Grip on smooth indoor floors is this part's job, on a robot car that also turns on the spot and so drags its wheels sideways. It goes by hand, without glue, on a rim whose seat is 49 mm across and 22.2 wide, centred between two lips 52.5 mm across and 1.4 wide, with four ribs across the seat, 2 mm wide and 0.8 high. The wheel must measure 65 mm over the tyre; it bears 3 N and pulls up to 2.5 N at stall, and 100,000 tyres are needed a year.

Pulling 2.5 N under a 3 N load needs a friction coefficient of 0.83. That calls for real rubber, so the tyre is moulded in natural rubber. It also stretches over the lips and can be stripped off a moulding core.

Its bores are 1.2 mm smaller than the seat and lips, about 2.5% stretch, which holds it without glue. Rebates take the lips, and four notches fit the ribs so that it cannot creep round.

The tyre is 26 mm wide. Its tread drops 2 mm from the middle to each edge, so the middle carries most of the load and less rubber scrubs in a turn.

Under the tread it is hollow: a 2 mm wall stands on two beads 2 mm thick. That saves rubber and lets the tread give. The pattern is 0.8 mm deep in the middle, with 24 chevron grooves and three rings.

The model, in CadQuery:

```python
"""Tyre. Centred on its middle plane."""

import cadquery as cq

TYRE_D, TYRE_W, TYRE_WALL, TYRE_CROWN = 65, 26, 2, 2
TREAD_DEPTH, TREAD_BLOCKS, GROOVE_W, GROOVE_Z, CROSS_W, CHEVRON = 0.8, 24, 1.5, 6.5, 2, 2.8
RIM_D = 52.5
RIM_W = 25
RIM_LIP = 1.4
SEAT_D, STRETCH = 49, 1.2  # the tyre's bores are this much smaller than the seat and the lips
RIBS, RIB_W, RIB_H = 4, 2, 0.8  # across the seat; they key the tyre's beads


def tyre_section(sunk, half, inner, shoulder):
    """A crowned section with round shoulders, lying so far under the tread's top, closed at the radius inner."""
    top = TYRE_D / 2 - sunk
    edge = top - TYRE_CROWN * (2 * half / TYRE_W) ** 2
    return (
        cq.Sketch()
        .arc((edge, -half), (top, 0), (edge, half))
        .segment((edge, half), (inner, half))
        .segment((inner, half), (inner, -half))
        .segment((inner, -half), (edge, -half))
        .assemble()
        .vertices(">X")
        .fillet(shoulder)
    )


half, bead = TYRE_W / 2, RIM_W / 2 - RIM_LIP
line = [(CHEVRON - 0.8, -half - 1), (CHEVRON, -GROOVE_Z + 0.3), (0, 0), (CHEVRON, GROOVE_Z - 0.3), (CHEVRON - 0.8, half + 1)]
floor = [(TYRE_D / 2 - TREAD_DEPTH - drop, z) for drop, z in ((0, 3), (1.2, half - 2.5), (2.3, half + 1.5))]

# chevrons that run out on the shoulders, and three rings
chevron = (
    cq.Workplane("YZ")
    .workplane(offset=RIM_D / 2 + 1)
    .polyline([(y + CROSS_W / 2, z) for y, z in line] + [(y - CROSS_W / 2, z) for y, z in line[::-1]])
    .close()
    .extrude((TYRE_D - RIM_D) / 2)
)
grooves = (
    cq.Workplane("XY")
    .pushPoints([(0, 0, z) for z in (-GROOVE_Z, 0, GROOVE_Z)])
    .cylinder(GROOVE_W, TYRE_D / 2 + 2)
)
for k in range(TREAD_BLOCKS):
    grooves = grooves.union(chevron.rotate((0, 0, 0), (0, 0, 1), 360 * (k + 0.35) / TREAD_BLOCKS))
core = (
    cq.Workplane("XZ")
    .polyline([(0, floor[-1][1]), (0, -floor[-1][1])] + [(r, -z) for r, z in floor[::-1]] + floor)
    .close()
    .revolve(360, (0, 0, 0), (0, 1, 0))
)
grooves = grooves.cut(core)

hollow = (
    cq.Workplane("XZ")
    .placeSketch(tyre_section(TREAD_DEPTH + TYRE_WALL, bead - TYRE_WALL, SEAT_D / 2 - 1, 1.5))
    .revolve(360, (0, 0, 0), (0, 1, 0))
)

# rebates for the rim's lips
tight = (RIM_D - STRETCH) / 2
rebates = (
    cq.Workplane("XZ")
    .polyline([(0, bead), (tight, bead), (tight, RIM_W / 2 - 0.4), (tight + STRETCH, half + 0.8), (0, half + 0.8)])
    .close()
    .revolve(360, (0, 0, 0), (0, 1, 0))
    .mirror("XY", union=True)
)

ribs = (
    cq.Workplane("XY")
    .polarArray(SEAT_D / 2 - RIB_H, 0, 360, RIBS)
    .box(4 * RIB_H, RIB_W, TYRE_W)
)

tyre = (
    cq.Workplane("XZ")
    .placeSketch(tyre_section(0, half, (SEAT_D - STRETCH) / 2, 2.5))
    .revolve(360, (0, 0, 0), (0, 1, 0))
    .cut(hollow)
    .cut(rebates)
    .cut(ribs)
    .cut(grooves)
)

result = tyre
```
